- One of two hinged blades on a quadcopter rotor that turns clockwise seen from above.
- Pivot: a screw with a plain shoulder, 2.2 in diameter and 2.3 high, under a 3.8 head. It stands 5.2 from the rotor's axis on the motor's flat top.
- The blade must swing freely for stowing and straighten itself by spin.
- Lift per blade: 0.2 N at 8,000 rpm, 0.45 N at 12,000 rpm.
- The nearest fixed part of the body is 64 mm from the rotor's axis.
- When the craft is folded, another arm passes 3.3 above the motor's top, over the blade.
- It will hit furniture and grass, and people's hands.
- 800,000 a year.

Lift at low power wants a long blade. This one reaches 53.6 mm from its pivot, so the tip runs at a radius of 58.8 mm and keeps about 5 mm from the body. PA6 bends and recovers where a stiffer plastic would snap, and moulding gives the twisted aerofoil directly.

The chord is widest, about 12 mm, a third of the way out and narrows to under 5 mm at the tip. Pitch is about 15° in the middle and 11° at the tip. Thickness falls from 1.2 to 0.8 mm behind a round nose, with a 0.3 mm trailing edge that still fills.

The whole blade stays about 3.1 mm high, so it lies under the folded arm while it lies flat. But its 0.2 mm of play under the screw's head also lets it tilt by about 2.7°, which can lift the tip by 2.6 mm. With the craft upright the blade's weight keeps the tip down and clear; upside down the tip leans on the arm, or catches its edge on the way in, so the craft must be folded upright. Its root is 4.8 mm across and 2.1 mm high, with a 2.4 mm hole, so it turns loosely on the shoulder. At 12,000 rpm some 0.45 g pulls with 20 N; over 5 mm² beside the hole that is 4 MPa.

The tip meets hands at up to 74 m/s, and square corners would dig in at that speed. Both corners are therefore rounded to a radius of 2 mm, seen from above. Even so a spinning blade can cut, and hands must stay clear of it.

The part in FreeCAD (millimetres):

```python
"""Clockwise blade; the origin is the foot of its pivot on the motor's top, x runs out to the tip and z up."""

import FreeCAD as App
import Part
from FreeCAD import Vector

BLADE_ROOT_D = 4.8
BLADE_ROOT_H = 2.1
SHOULDER_D = 2.2
BLADE_EDGE = 0.3
BLADE_CAMBER = 0.04
BLADE_TIP_R = 2.0  # of the tip's corners, seen from above; they meet hands
AEROFOIL = [(0.04, 0.6), (0.16, 0.92), (0.36, 1.0), (0.62, 0.9), (0.84, 0.68)]  # share of the chord behind the round nose, share of the thickness
BLADE_ROWS = [  # span, leading and trailing edge across, their heights, thickness
    (0.8, 1.9, -1.9, 1.2, 0.9, 1.2),
    (5.0, 2.9, -3.2, 2.1, 0.6, 1.2),
    (11.0, 3.8, -6.5, 2.7, 0.4, 1.1),
    (17.0, 4.1, -7.6, 2.8, -0.3, 1.1),
    (34.0, 3.7, -5.6, 2.8, 0.4, 1.0),
    (53.6, 2.4, -2.2, 2.8, 1.9, 0.8),
]  # low enough to lie under the arm that folds over it


def smooth(rows, count):
    """Rows at even steps of their first number, on curves that pass through the given rows without overshoot."""
    rates = [[(v - u) / (b[0] - a[0]) for u, v in zip(a, b)] for a, b in zip(rows, rows[1:])]
    slopes = [rates[0], *([2 * p * q / (p + q) if p * q > 0 else 0 for p, q in zip(a, b)] for a, b in zip(rates, rates[1:])), rates[-1]]
    out = []
    for i in range(count):
        s = rows[0][0] + (rows[-1][0] - rows[0][0]) * i / (count - 1)
        k = min(sum(r[0] <= s for r in rows) - 1, len(rows) - 2)
        h = rows[k + 1][0] - rows[k][0]
        t = (s - rows[k][0]) / h
        weights = ((1 + 2 * t) * (1 - t) ** 2, t * (1 - t) ** 2 * h, t * t * (3 - 2 * t), t * t * (t - 1) * h)
        out.append([sum(w * v for w, v in zip(weights, values)) for values in zip(rows[k], slopes[k], rows[k + 1], slopes[k + 1])])
    return out


def blade_stations(hand):
    """Span, then leading edge, middle and trailing edge of the mean line as (across, height), and thickness."""
    rows = smooth(BLADE_ROWS, 14)
    return [(s, (hand * lead, z0), (hand * (lead + trail) / 2, (z0 + z1) / 2 + BLADE_CAMBER * (lead - trail)), (hand * trail, z1), t) for s, lead, trail, z0, z1, t in rows]


hand = -1

sections = []
for s, lead, middle, trail, thickness in blade_stations(hand):
    nose, chord, camber = Vector(s, *lead), Vector(s, *trail) - Vector(s, *lead), middle[1] - (lead[1] + trail[1]) / 2
    heights = [*((along, share * thickness) for along, share in AEROFOIL), (1, BLADE_EDGE)]
    top, under = ([nose + chord * along + Vector(0, 0, 4 * camber * along * (1 - along) + side * h / 2) for along, h in heights] for side in (1, -1))
    points = [*top[::-1], nose, *under]
    curve = Part.BSplineCurve()
    curve.interpolate(Points=points, Parameters=[float(i) for i in range(len(points))])
    sections.append(Part.Wire([curve.toShape(), Part.makeLine(points[-1], points[0])]))

# A plan that rounds the tip's corners and stays just clear of the blade elsewhere
clear = 0.02
(inner, lead, _, trail, _), (tip, tip_lead, _, tip_trail, _) = blade_stations(hand)[-2:]
outline = [(-5, -12), (inner, -12), (inner, lead[0] - clear), (tip + clear, tip_lead[0] - clear),
           (tip + clear, tip_trail[0] + clear), (inner, trail[0] + clear), (inner, 12), (-5, 12)]
corners = [Vector(x, y, -5) for x, y in outline]
plan = Part.Face(Part.makePolygon(corners + corners[:1])).extrude(Vector(0, 0, 10))
tip_edges = [e for e in plan.Edges if e.CenterOfMass.x > tip and e.BoundBox.ZLength > 9]
plan = plan.makeFillet(BLADE_TIP_R, tip_edges)

blade = Part.makeLoft(sections, True, False, False, 8)
blade = blade.fuse(Part.makeCylinder(BLADE_ROOT_D / 2, BLADE_ROOT_H)).removeSplitter()
blade = blade.cut(Part.makeCylinder((SHOULDER_D + 0.2) / 2, BLADE_ROOT_H + 1))
blade = blade.common(plan).removeSplitter()

result = blade
Part.show(result)
```
